A gazebo rafter has to be bolted end-on to a steel ring by someone on a ladder. The rafter is a tube, 40 mm wide and 20 mm deep with a 1.5 mm wall. The ring shows it a flat face 30 mm deep, and the tops of both are flush.

From the rafter's centre line and that common top, the ring has M6 threads at ±32 mm, 15 mm down. The bolts have 14.2 mm flanges. The rafter's foot stands on wood, which can set it 2 mm off to either side.

Snow makes the rafter push on the ring with about 1 kN. Allow the same as a pull when wind lifts the roof. Rafter and fitting are coated as one, and the tube must not trap air or liquid in the coating line. Eight in each kit, 16,000 a year.

The push needs only a flat face; the pull sets the thickness. Each bolt takes about 500 N, 12 mm from the tube's side, or up to 14 mm when the rafter is 2 mm off. On a section 30 mm wide and 4 mm thick that gives at most 500 × 14 / 80 = 88 MPa, well under the 235 MPa yield of mild steel.

So it is a flat plate, 88 × 30 × 4 mm, welded over the tube's end. It is as deep as the ring's face and ends 12 mm outside the bolt centres. The bolts at ±32 mm leave about 5 mm between their flanges and the tube, for the weld. With the rafter 2 mm off, one side keeps only 2.9 mm. It can be either side, so both are welded with a 2 mm fillet, enough for the tube's 1.5 mm wall.

The bolt holes are 6.6 mm slots with 4 mm of travel across the rafter, which takes up the 2 mm either way. A 4 mm hole in the middle opens into the tube, so that it can vent and drain.

With one thickness, no bends and 16,000 a year, it is stamped and tumbled. It is powder-coated with its rafter after welding.

The part in OpenSCAD (millimetres):

```openscad
/*
Rafter plate.

The origin is the middle of the face welded to the tube, 15 mm below the common top.
y points down, and z towards the ring.
*/

$fn = 96;

RING_TUBE = [50, 30, 1.5];
TAB_EDGE = 12;
RAFTER_BOLT_X = 32;
TAB_T = 4;
M6_HOLE = 6.6;
VENT = 4;
SLOT_TRAVEL = 4;

left = -RAFTER_BOLT_X - TAB_EDGE;
right = RAFTER_BOLT_X + TAB_EDGE;
width = RING_TUBE[1];
bolts = [-RAFTER_BOLT_X, RAFTER_BOLT_X];
vent = 0;

module drill(places, d) {
    for (p = places)
        translate(p) circle(d = d);
}

// Along each place's x; it lets the steel frame be squared on the wood.
module slot(places, d, travel = SLOT_TRAVEL) {
    for (p = places)
        translate(p)
            hull()
                for (side = [-1, 1])
                    translate([side * travel / 2, 0]) circle(d = d);
}

linear_extrude(height = TAB_T)
    difference() {
        offset(r = 2) offset(delta = -2)
            translate([left, -width / 2]) square([right - left, width]);
        slot([for (x = bolts) [x, 0]], M6_HOLE);
        drill([[vent, 0]], VENT);
    }
```
